Two of these bushes, one from each end of a housing 44 mm long with a 58 mm bore and 76 mm outside, carry the steel journal on which a robot's axle rolls slowly, 15° each way. The journal is 49.95 mm across, its two thrust faces stand 54 mm apart with the housing between them, and it has a 3 mm seal groove that lies inside the outer bush. That bush takes up to 21.9 kN across, and driving pushes either way along the journal with about 1.1 kN; mud and water are about, and the yearly need is 120.

Slow rocking under a high load, with dirt near, suits solid phosphor bronze on steel. The bush is 20 mm long, so two fit the housing with 4 mm between them. Less the 3 mm groove, the outer one bears on 17 mm: 21,900 / (50 × 17) = 26 MPa, which solid bronze still bears at this speed if it is greased. The bush has no grease hole, so both bores and the journal are greased at assembly, and the 4 mm between the bushes is packed with grease as a store.

A collar takes the push along the journal, so no separate washer is needed at the housing's faces. It is 4.9 mm thick: 44 + 2 × 4.9 = 53.8 mm between faces 54 mm apart, which leaves 0.2 mm of end play. Its 68 mm diameter stays on the housing's end face.

The outside is turned 0.05 mm over 58 for the press fit, and the bore 0.05 mm over 50, because it closes as the bush goes in. Chamfers lead in both the bush and the journal.

CAD program (CadQuery, mm):

```python
"""Pivot bush."""

import cadquery as cq

PRESS = 0.05
TRUNNION_D = 50
PIVOT_BORE = 58
PIVOT_COLLAR = 4.9

bore = TRUNNION_D
outside = PIVOT_BORE
length = 20
collar_d = 68
collar = PIVOT_COLLAR

r, bore = (outside + PRESS) / 2, bore + PRESS  # the bore closes to size as the bush is pressed in

inner = cq.selectors.RadiusNthSelector(0)
outer = cq.selectors.RadiusNthSelector(-1)

result = (
    cq.Workplane("XY")
    .circle(r)
    .circle(bore / 2)
    .extrude(-length)
    .union(cq.Workplane("XY").circle(collar_d / 2).circle(bore / 2).extrude(collar))
    .faces("<Z").edges(inner).chamfer(0.5)
    .faces("<Z").edges(outer).chamfer(0.6)
    .faces(">Z").edges(outer).chamfer(0.4)
    .faces(">Z").edges(inner).chamfer(0.6)
)
```
